Design the piece between a robot wrist and the barrel of an electric gripper. Datum: barrel end z = 0, z toward the robot, on the tool axis.

The robot has an ISO 9409-1-50-4-M6 flange: 31.5 mm centring, four M6 on a 50 mm circle from 45°, and a 6 mm dowel at 0°. The wrist may be wider than the barrel, yet the gripper must come off with ordinary keys.

The barrel is 75 mm outside with a 66 mm bore. Its wall has radial M3 clearance holes at z −11, at 60, 180 and 300°, and its end has a 2.5 mm dowel hole at radius 35.25, 240°. Inside, a cover reaches up to z −2.7. It is 30 mm in radius, with flats 26.5 mm from the axis at 60, 180 and 300°.

It carries a 1.7 kg gripper and a 1.5 kg part held 140 mm from the flange. We build 500 a year, for indoor use.

A wide wrist would hide any screw that points along the axis. So the cap is bolted to the robot first, and the gripper is pushed over three lugs and screwed to them from the side, 19 mm ahead of the robot's flange.

The lugs are 12 mm wide and 15.5 mm long. Outside they fit the 66 mm bore with 0.1 mm of play; inside they stand at radius 28, clear of the cover's flats by 1.5 mm in the middle and by 0.85 mm at their edges. Between them only a 1.5 mm spigot remains, 1.2 mm short of the cover. A dowel sets the angle.

The disc is 8 mm thick. Counterbores from inside leave 3.5 mm under the M6 heads, which stand no further in than the spigot. The counterbores at 45 and 315° also cut into the lugs beside them, which keep 2.8 of their 5 mm at that edge. A 34 mm pocket, 5 mm deep, saves mass behind the centring boss.

It is turned from 6061-T6 with a full skirt, which is then milled away to leave the lugs, drilled and anodised. Spigot and lugs are therefore round about the same axis.

The part in CadQuery (millimetres):

```python
"""Rear cap. Origin on the joint with the barrel. Its back is the tool side of ISO 9409-1-50-4-M6.

It is bolted to the robot first. The gripper is then pushed over its three lugs and screwed to them from the side, 19 mm ahead of the robot's flange."""

from math import cos, radians, sin, tan
import cadquery as cq

FINGERS = 3
LOBES = [360 / FINGERS * k for k in range(FINGERS)]
VALLEYS = [a + 180 / FINGERS for a in LOBES]
CLEAR = {2.5: 2.9, 3: 3.4, 4: 4.5, 6: 6.6}
REAM_ROOM = 0.6
DRILL_POINT = 140
DOWEL_D = 3
DOWEL_DEPTH = 4.5
REAM_STOCK = 0.2
PIN_GRIP = 0.01  # an m6 pin is pressed into a hole reamed this much under size, and slips into one at size
LEAD_IN = 0.5
SPIGOT_PLAY = 0.04
BODY_T = 24
BARREL_D = 75
BARREL_L, BARREL_EDGE = 66.5, 0.3
MOUTH_D = 66
CAP_SCREW_Z = 79.5
CAP_Z, CAP_T, CAP_CHAMFER = BODY_T + BARREL_L, 8, 1
CAP_SPIGOT_H, CAP_PLAY, CAP_POCKET_D, CAP_POCKET_DEPTH = 1.5, 0.1, 34, 5
LUG_W, LUG_L, LUG_BORE = 12, 15.5, 56
CAP_DOWEL_D, CAP_DOWEL_R, CAP_DOWEL_ANGLE = 2.5, (BARREL_D + MOUTH_D) / 4, 240
ISO_PILOT_D, ISO_PILOT_H, ISO_BOLT_R, ISO_DOWEL_D, ISO_DOWEL_DEPTH = 31.5, 3.5, 25, 6, 6
ISO_SINK_D, ISO_SINK_DEPTH, ISO_BOLT_ANGLES = 11, 4.5, range(45, 360, 90)


def polar(r, angle):
    return r * cos(radians(angle)), r * sin(radians(angle))


def ring(r, angles):
    return [polar(r, a) for a in angles]


CAP_DOWEL, ISO_BOLTS = polar(CAP_DOWEL_R, CAP_DOWEL_ANGLE), ring(ISO_BOLT_R, ISO_BOLT_ANGLES)


def section(points):
    """Half section (radius, height) for a revolve about z."""
    return cq.Workplane("XZ").polyline(points).close()


def blind_hole(d, depth, drill_d, drill_depth):
    """A tapped or reamed hole down from z = 0, with its deeper pilot hole and the drill's point."""
    point = drill_d / 2 / tan(radians(DRILL_POINT / 2))
    return section([(0, 0), (d / 2, 0), (d / 2, -depth), (drill_d / 2, -depth), (drill_d / 2, -drill_depth),
                    (0, -drill_depth - point)]).revolve(360, (0, 0, 0), (0, 1, 0))


def dowel_hole(depth=DOWEL_DEPTH, grip=0, d=DOWEL_D):
    return blind_hole(d - grip, depth, d - REAM_STOCK, depth + REAM_ROOM)


outer, spigot, pilot, top, pocket = BARREL_D / 2, (MOUTH_D - CAP_PLAY) / 2, (ISO_PILOT_D - SPIGOT_PLAY) / 2, CAP_T + ISO_PILOT_H, CAP_POCKET_D / 2
cap = section([(0, CAP_POCKET_DEPTH), (pocket, CAP_POCKET_DEPTH), (pocket, 0), (LUG_BORE / 2, 0), (LUG_BORE / 2, -LUG_L), (spigot - LEAD_IN, -LUG_L),
               (spigot, LEAD_IN - LUG_L), (spigot, 0), (outer - BARREL_EDGE, 0), (outer, BARREL_EDGE), (outer, CAP_T - CAP_CHAMFER), (outer - CAP_CHAMFER, CAP_T),
               (pilot, CAP_T), (pilot, top - LEAD_IN), (pilot - LEAD_IN, top), (0, top)]).revolve(360, (0, 0, 0), (0, 1, 0))

# between the lugs only a short spigot stays
lug_end = cq.Workplane("XY", origin=(0, 0, -LUG_L))
lugs = lug_end.polarArray(spigot, VALLEYS[0], 360, FINGERS).rect(2 * LUG_W, LUG_W).extrude(LUG_L - CAP_SPIGOT_H)
gaps = cq.Workplane("XY", origin=(0, 0, -LUG_L)).circle(outer).extrude(LUG_L - CAP_SPIGOT_H).cut(lugs)
cap = cap.cut(gaps)

bolt_sinks = cq.Workplane("XY", origin=(0, 0, -LUG_L)).pushPoints(ISO_BOLTS).circle(ISO_SINK_D / 2).extrude(LUG_L + ISO_SINK_DEPTH)
bolt_holes = cq.Workplane("XY").pushPoints(ISO_BOLTS).circle(CLEAR[6] / 2).extrude(CAP_T + 1)
cap = cap.cut(bolt_sinks).cut(bolt_holes)

cap = cap.cut(dowel_hole(ISO_DOWEL_DEPTH, d=ISO_DOWEL_D).translate((ISO_BOLT_R, 0, CAP_T)))

screw_hole = cq.Workplane("YZ", origin=(0, 0, CAP_SCREW_Z - CAP_Z)).circle(3 / 2).extrude(outer)
for angle in VALLEYS:
    cap = cap.cut(screw_hole.rotate((0, 0, 0), (0, 0, 1), angle))

cap = cap.cut(dowel_hole(grip=PIN_GRIP, d=CAP_DOWEL_D).rotate((0, 0, 0), (1, 0, 0), 180).translate((*CAP_DOWEL, 0)))

result = cap
```
